- Connects a crank to the thigh link of a walking demonstrator. It must push the thigh up, then let it rest while the crank turns on.
- Datum: crank pin axis.
- Crank pin and thigh pin: both 14.6 mm, with 30 mm heads in front and spacers of 24 mm behind.
- While it pushes, the thigh pin is held 100 mm from the datum. While the thigh rests, the distance grows to 156 mm and comes back, without force.
- The pins leave room for a 5 mm layer.
- Push: up to 32 N, applied 8 mm behind this piece's mid-plane.
- Dry running indoors, about 15 cycles a minute.
- Yearly need: 5.

The brief asks for a push in one direction and free travel in the other, and a slot does both without a spring or clutch. Its inner end stands at 100 mm and carries the thigh. Its outer end is at 158 mm, 2 mm past the greatest distance, so the crank never pulls on a resting leg.

The bar is 30 mm wide, as wide as the pin heads, and 5 mm thick. Holes and slot are 15 mm wide and leave 7.5 mm on each side. The offset push bends that section with 32 × 8 = 256 N mm, about 4 MPa.

Between the crank pin and the slot are four open holes, 20 mm apart. The web between the last one and the slot is 5 mm, and takes the pin's push at about 3 MPa.

I print it flat and solid in PLA, so the slot's flanks are unbroken walls for the pin to slide on.

CAD program (CadQuery, mm):

```python
"""Coupler. The inner end of its slot lifts the thigh; the rest is lost motion."""

import cadquery as cq

LEAD_IN = 0.4  # chamfer on bores and edges
PITCH = 20
LINK_W, LINK_T, LINK_HOLE_D = 30, 5, 15  # thickness
SLOT_IN, SLOT_OUT, COUPLER_L = 5 * PITCH, 158, 164


coupler = (
    cq.Workplane("XY")
    .pushPoints([(COUPLER_L / 2, 0)])
    .slot2D(COUPLER_L + LINK_W, LINK_W)
    .pushPoints([(along, 0) for along in range(0, SLOT_IN, PITCH)])
    .circle(LINK_HOLE_D / 2)
    .pushPoints([((SLOT_IN + SLOT_OUT) / 2, 0)])
    .slot2D(SLOT_OUT - SLOT_IN + LINK_HOLE_D, LINK_HOLE_D)
    .extrude(LINK_T)
    .faces("|Z")
    .edges()
    .chamfer(LEAD_IN)
)

result = coupler
```
